In an air-cooled heat exchanger, this part carries helium or oil out and back through 150 aluminium fins and gives its heat to them. Fins and two steel end plates have collars of 9.95 mm bore, in pairs 36 mm apart, and the plates' collars end 243 mm to each side of the exchanger's middle. On the left, tubes of 9.53 mm outside diameter open into it and end 244 mm from the middle; on the right, 40 mm is free beyond the collars. Most of the passages later take a twisted tape 8.8 mm wide. Pressure reaches 26.4 bar and temperature 99 °C; 4,800 are needed a year.

Bending one tube into a U saves two brazed joints at the right-hand end. Copper conducts well, brazes easily and can be widened after assembly.

The stock is annealed 9.53 x 0.6 mm tube, which slides through the 9.95 mm collars with 0.42 mm of play. A mandrel then expands each leg to 10 mm. That presses it 0.05 mm tight into every collar, and without this contact the fins would stay cool. The bore becomes 8.86 mm and just admits the tape.

- **Mouths:** belled to a 9.65 mm bore over 8 mm, so the next tube brazes straight in with no separate socket.
- **Legs:** 504 mm. The last 8 mm before the bend is left unexpanded, apart from a 1 mm taper.
- **Bend:** 18 mm radius for the 36 mm pitch. It reaches 32 mm past the collars, inside the 40 mm allowed.

Expanding leaves the wall thinnest in the bell, at 0.525 mm. There the stress is 2.64 × 9.65 / (2 × 0.525) = 24 MPa.

CAD program (build123d, mm):

```python
"""Hairpin. Once it is laced, a mandrel expands its legs into the collars of fins and end plates, and bells their mouths.
The mouths, on the left, lie on z = 0, and z points to the right; the exchanger's middle is at z = 252."""

from build123d import *

LEFT = (-1, 0, 0)
SHEET = 1.5
THREE_EIGHTHS = (9.53, 0.8, 20)
BRAZE_PLAY = 0.1
SHORT_SOCKET = 8
COIL_STOCK, COIL_TUBE, COIL_BORE = (9.53, 0.6), 10, 8.86  # the tube as it is laced, and as it is expanded
BELL_D, BELL_CONE, PLATE_COLLAR = 10.7, 1, 1.5
TUBE_PITCH = 36
FIN_PITCH = 3.2
PACK_FINS = 30
PACKS = 5
PACK_L = PACK_FINS * FIN_PITCH
COIL_X = PACKS * PACK_L / 2
BELL_X = COIL_X + SHEET + PLATE_COLLAR + BELL_CONE  # floor of the brazing sockets
HAIRPIN_NECK = 8
HAIRPIN_LEG = SHORT_SOCKET + 2 * BELL_X + HAIRPIN_NECK


def turn(*profile, mode=Mode.ADD):
    """Revolves corners (radius, z) about z; a third number chamfers its corner."""
    with BuildSketch(Plane.XZ) as half:
        Polygon(*(corner[:2] for corner in profile), align=None)
        for r, z, size in (corner for corner in profile if len(corner) == 3):
            chamfer(half.vertices().sort_by_distance((r, z))[0], size)
    revolve(half.sketch, Axis.Z, mode=mode)


def rod(d, z0, z1, places=((0, 0),), mode=Mode.ADD):
    with Locations(*places), Locations((0, 0, (z0 + z1) / 2)):
        Cylinder(d / 2, abs(z1 - z0), mode=mode)


def bore(d, z0, z1, places=((0, 0),)):
    rod(d, z0, z1, places, Mode.SUBTRACT)


def socket_drill(size):
    """The stock drill that leaves a tube its brazing gap."""
    return round((size[0] + BRAZE_PLAY) * 20) / 20


def u_tube(d, wall, leg, pitch=TUBE_PITCH):
    """Two legs along z, one pitch apart in y, joined by a half turn."""
    with BuildPart() as tube:
        rod(d, 0, leg, [(0, 0), (0, pitch)])
        bore(d - 2 * wall, 0, leg, [(0, 0), (0, pitch)])
        with BuildSketch(Plane.XY.offset(leg)):
            Circle(d / 2)
            Circle(d / 2 - wall, mode=Mode.SUBTRACT)
        revolve(axis=Axis((0, pitch / 2, leg), LEFT), revolution_arc=180)
    return tube.part


def hairpin_blank():
    return u_tube(*COIL_STOCK, HAIRPIN_LEG)


stock, end = COIL_STOCK[0] / 2, HAIRPIN_LEG - HAIRPIN_NECK
heights = (0, SHORT_SOCKET, SHORT_SOCKET + BELL_CONE, end, end + BELL_CONE, HAIRPIN_LEG)
outside, inside = ([(r, z) for k, r in enumerate(radii) for z in heights[2 * k:2 * k + 2]]
                   for radii in ((BELL_D / 2, COIL_TUBE / 2, stock), (socket_drill(THREE_EIGHTHS) / 2, COIL_BORE / 2, stock - COIL_STOCK[1])))
blank = hairpin_blank()
with BuildPart() as leg:
    turn(*outside, *reversed(inside))
with BuildPart() as hairpin:
    add(blank)
    split(bisect_by=Plane.XY.offset(HAIRPIN_LEG))
    with Locations((0, 0), (0, TUBE_PITCH)):
        add(leg.part)

result = hairpin.part
```
